Design the carrier of a vacuum head that lifts four jars. Datum: the tool changer's axis, on the face where the changer seats; x points forward.

The changer is 70 across, with four M6 threads on a 50 circle at 0, 90, 180 and 270°, and two 5 mm pin holes at (0, ±15). Your pins must be true to 0.05, so that heads can be swapped without teaching.

Cups hang below at (50, ±60) and (170, ±60) on G1/8 stems 15 long; an ejector above each needs 7 of the stem. An air distributor stands on top, held by two M5 screws from below at (108, 0) and (152, 0). An aluminium guard band, 404 × 309 inside with corners of R112, surrounds it all, centred on (110, 0), and is to be welded to your part.

Each cup can pull 66 N before it lets go. Weight comes off the payload. 80 a year.

All the neighbours sit on one plane, so a flat plate does it: laser cut from 5052, which welds well to the band. The stem leaves 15 - 7 = 8 for the thickness.

To save weight, only the load paths remain. A spine tapers from the 70 disc under the changer to 26 at the front of the band. Arms 26 wide run to the band's other sides, and two cross bars carry the cups. The arms' ends touch the band where they are welded.

With all four cups pulling, 264 N acts 75 ahead of the changer's rim. The spine is 65 wide there: 19,800 / (65 × 8² / 6) = 29 MPa, low for this alloy.

The laser cuts the 10.2 stem holes. It leaves out the two pin holes: they are drilled and reamed to 5 in a bushed jig, because a laser edge wouldn't hold 0.05, and a reamer follows the hole it finds. Anodising follows the welding.

CAD program (CadQuery, mm):

```python
"""Head plate."""

import cadquery as cq

CLEAR = {3: 3.4, 4: 4.5, 5: 5.5, 6: 6.6, 8: 9, 12: 13.5}
JAR_PITCH = 120
TOOL_PCD = 50
CHANGER_D = 70
HEAD_DOWELS = ((0, -15), (0, 15))
HEAD_X, HEAD_T, HEAD_ARM = 110, 8, 26
BAND_L = 410
BAND_W = 315
BAND_T = 3
CUPS = [(HEAD_X + a * JAR_PITCH / 2, b * JAR_PITCH / 2) for a in (-1, 1) for b in (-1, 1)]
MANIFOLD_X = 130
MANIFOLD_SCREWS = 44

tip = HEAD_X + BAND_L / 2 - BAND_T  # the spine tapers from the changer to the band
spine = (
    cq.Workplane("XY")
    .polyline([(0, -CHANGER_D / 2), (tip, -HEAD_ARM / 2), (tip, HEAD_ARM / 2), (0, CHANGER_D / 2)])
    .close()
    .extrude(-HEAD_T)
)

head = cq.Workplane("XY", origin=(HEAD_X, 0, 0))
long_arm = head.rect(BAND_L - 2 * BAND_T, HEAD_ARM).extrude(-HEAD_T, combine=False)
cross_arm = head.rect(HEAD_ARM, BAND_W - 2 * BAND_T).extrude(-HEAD_T, combine=False)
jar_arms = (
    head.pushPoints([(-JAR_PITCH / 2, 0), (JAR_PITCH / 2, 0)])
    .slot2D(JAR_PITCH + HEAD_ARM, HEAD_ARM, 90)
    .extrude(-HEAD_T, combine=False)
)

plate = (
    cq.Workplane("XY")
    .circle(CHANGER_D / 2)
    .extrude(-HEAD_T)
    .union(spine)
    .union(long_arm)
    .union(cross_arm)
    .union(jar_arms)
    .pushPoints(CUPS)
    .hole(2 * 5.1)
    .polarArray(TOOL_PCD / 2, 0, 360, 4)
    .hole(CLEAR[6])
    .pushPoints(HEAD_DOWELS)
    .hole(2 * 2.5)
    .pushPoints([(MANIFOLD_X - MANIFOLD_SCREWS / 2, 0), (MANIFOLD_X + MANIFOLD_SCREWS / 2, 0)])
    .hole(CLEAR[5])
)

result = plate
```
